- Carries an ionizing needle and feeds it 7 kV from a module inside the probe. Needle and holder are replaced together, about once a year.
- Datum: the inner face of the roof of a bell-shaped plastic guard, on its axis. The part bears on this face from below.
- Upward: 3.3 mm of plastic with a 3.4 mm hole, then the module's M3 thread, 7 mm deep, which is also the electrical contact.
- Downward: the guard's rim is at 20.7 mm. Air notches reach from the rim up to 8.7 mm.
- Needle: tungsten, Ø1 × 9 mm, the last 3 mm ground to a point. The point must lie in the notches' air and at least 6 mm inside the rim.
- The guard is 9 mm wide just below its roof. A socket spanner of up to Ø8 comes in from below.
- Load: tightening by hand; the current is in microamperes.
- Needed: 2400 a year, four in each unit.

One small metal part has to be screw, contact and needle clamp. Brass C360 conducts and cuts cleanly, and a thin wall of it takes a light crimp. The holder is turned from 5 mm hexagon bar, so the spanner flats come with the stock. The finished part is blackened.

The hexagon is 7 mm long and measures 5.8 mm over its corners, which leaves about 1.6 mm all round for a socket spanner.

The M3 stud is 9 mm long. After 3.3 mm of plastic, 5.7 mm enters the module's thread and stops 1.3 mm short of the bottom, so the hexagon seats before the stud does. The first 2 mm carry no thread, since they only pass through plastic.

Below the hexagon is a nose of Ø2.2 × 3 mm with a 1.05 mm bore. Its wall is (2.2 − 1.05) / 2 = 0.6 mm, thin enough to crimp onto the needle. The bore is 5 mm deep and leaves 4 mm of needle outside, so the crimp stays off the ground point. The point ends at 7 + 3 + 4 = 14 mm, in the notches' air and 6.7 mm inside the rim.

The part in build123d (millimetres):

```python
"""Needle holder."""

from build123d import *

HOLDER_AF, HOLDER_H, HOLDER_STUD = 5, 7, 9
NOSE_D, NOSE_L, NOSE_BORE = 2.2, 3, 1.05  # thin enough to crimp onto the needle
NEEDLE_IN = 5
ON = (Align.CENTER, Align.CENTER, Align.MIN)

with BuildPart() as holder:
    with BuildSketch():
        RegularPolygon(HOLDER_AF / 2, 6, major_radius=False)
    extrude(amount=-HOLDER_H)
    Cylinder(1.5, HOLDER_STUD, align=ON)
    chamfer(holder.edges().sort_by(Axis.Z)[-1], 0.4)
    with Locations((0, 0, -HOLDER_H - NOSE_L)):
        Cylinder(NOSE_D / 2, NOSE_L, align=ON)
        Cylinder(NOSE_BORE / 2, NEEDLE_IN, align=ON, mode=Mode.SUBTRACT)

result = holder.part
```
